The rear wall of a field robot's lower body keeps out rain and carries the battery switchgear; one a year. From the middle of its upper rear edge, the main switch (nose 22 mm) sits 78 mm right and 54 mm down and the charging socket (18 mm) 78 mm left at the same height, each with a fuse holder (16 mm) 33 mm above, and a battery cut-off is centred 43 mm down. Each has two M4 screws: level with its centre and 21 mm either side for the main switch, 16 mm for the socket and the fuse holders; the cut-off has one 28 mm left and 14 mm up from its centre, the other as far right and down. M5 screws pass 35 mm each side at 84.8 mm down, where sprayer arms clamp the wall to a bar, and 80 mm each side at 164.8 mm; a cable grommet for a 14 mm hole sits 84 mm left, 121 mm down. The side panels leave 214 mm between them, the body is 176 mm high, and the upper box, whose rear wall has its inner face 31.2 mm forward, is held by M4 thumb screws 70 mm each side and 11.2 mm forward.

Rain that lands on top must not run forward under the upper box. The wall therefore folds into a 36 mm deep deck, and the deck ends in an upstand 14 mm high. The upstand stands 3.6 mm inside the box's rear wall, so along its length water would have to climb it. The wall alone can't close the ends: beyond the box's 200 mm wide foot flange the box's rear wall hangs 2.4 mm above the deck, and 12.8 mm lie free between each end of the upstand and the box's corner post, where rain would run forward along the side panel. The upper box's designer is therefore asked for two pieces of cellular rubber, 20 mm wide, 16 mm high and 5 mm thick. One is glued to the inside of the box's rear wall beside each rear post, tight against the post and reaching 1 mm below its foot, so it covers the gap and the last 7.2 mm of the upstand. As the box comes down, the deck squeezes the rubber to 15 mm high and the upstand squeezes it to 3.6 mm thick. Its lower front edge is cut off at a slant, 2 mm deep and 4 mm high, to slip in behind the upstand. Rubber glued to the deck and squeezed by the post from the side would get caught under the post's foot. The model doesn't have these two rubber pieces yet, and until the box has them, rain can run in at both ends.

It is one sheet of 1.2 mm 5052-H32, laser cut with all its openings and folded twice. Both bends are straight and run the full 212 mm width, which leaves a 1 mm seam to each side panel for sealant.

The sprayer's load does not bend the sheet, because the arms clamp it flat against the bar. The switchgear noses get 0.5 mm of clearance on diameter, and their cases are held by M4 screws through 4.5 mm holes. Two 5.4 mm holes in the deck take clinch nuts, so the thumb screws need no loose nut behind them.

CAD program (CadQuery, mm):

```python
"""Rear panel. Origin amid the upper rear edge"""

import cadquery as cq

SIDES = (1, -1)  # left, right
SHEET = 1.2
CLEAR = {4: 4.5, 5: 5.5}  # ISO 273 medium
BAR = 20
HALF = BAR / 2
REAR = 280
BELLY = 75
DECK = 251
RAIL_PITCH = 80
LOWER_Z = BELLY + SHEET + HALF
UPPER_Z = LOWER_Z + RAIL_PITCH
REAR_BAR = REAR - SHEET - HALF
END_PANEL_W = 212
REAR_DECK = 36
UPSTAND = 14
REAR_SCREW_X = 80
BOX_FLANGE_SCREW_X = 70
SMALL_ENTRY_D = 14
REAR_ENTRY = (84, 130)
ARM_X = 35
CLINCH_HOLE = 5.4


def two(x, y):
    return [(x, y), (-x, -y)]


# place on the panel (x, height), screws about it
UNITS = {
    "Main switch": ((-78, 197), two(21, 0)),
    "Main fuse holder": ((-78, 230), two(16, 0)),
    "Charging socket": ((78, 197), two(16, 0)),
    "Charging fuse holder": ((78, 230), two(16, 0)),
    "Battery cut-off": ((0, 208), two(28, 14)),
}
NOSES = {"Main switch": 22, "Main fuse holder": 16, "Charging socket": 18, "Charging fuse holder": 16}  # what passes through the sheet


def unit_screws():
    """The places of the units' screws."""
    return [(x + dx, z + dz) for (x, z), screws in UNITS.values() for dx, dz in screws]


def pierce(panel, d, points):
    """Holes through the upright sheet at these points, with heights as on the whole machine."""
    return panel.copyWorkplane(cq.Workplane("XZ", origin=(0, 0, -DECK))).pushPoints(points).circle(d / 2).cutBlind(2 * SHEET)


# The sheet's section: the panel, its deck and the upstand, which keeps rain from running in under the upper box
bend = 2 * SHEET  # outer radius
panel = (
    cq.Workplane("YZ")
    .moveTo(0, BELLY - DECK)
    .lineTo(0, -bend)
    .tangentArcPoint((-bend, 0), relative=False)
    .lineTo(bend - REAR_DECK, 0)
    .tangentArcPoint((SHEET - REAR_DECK, SHEET), relative=False)
    .lineTo(SHEET - REAR_DECK, UPSTAND)
    .lineTo(-REAR_DECK, UPSTAND)
    .lineTo(-REAR_DECK, SHEET)
    .tangentArcPoint((bend - REAR_DECK, -SHEET), relative=False)
    .lineTo(-bend, -SHEET)
    .tangentArcPoint((-SHEET, -bend), relative=False)
    .lineTo(-SHEET, BELLY - DECK)
    .close()
    .extrude(END_PANEL_W / 2, both=True)  # the gaps beside the upstand stay open until the upper box gets its two pieces of rubber
)

panel = pierce(panel, CLEAR[5], [(s * x, z) for s in SIDES for x, z in ((REAR_SCREW_X, LOWER_Z), (ARM_X, UPPER_Z))])
panel = (
    panel.copyWorkplane(cq.Workplane("XY"))
    .pushPoints([(s * BOX_FLANGE_SCREW_X, REAR_BAR - REAR) for s in SIDES])
    .circle(CLINCH_HOLE / 2)
    .cutBlind(-2 * SHEET)
)
panel = pierce(panel, SMALL_ENTRY_D, [REAR_ENTRY])
panel = pierce(panel, CLEAR[4], unit_screws())
for name, nose in NOSES.items():
    panel = pierce(panel, nose + 0.5, [UNITS[name][0]])

result = panel
```
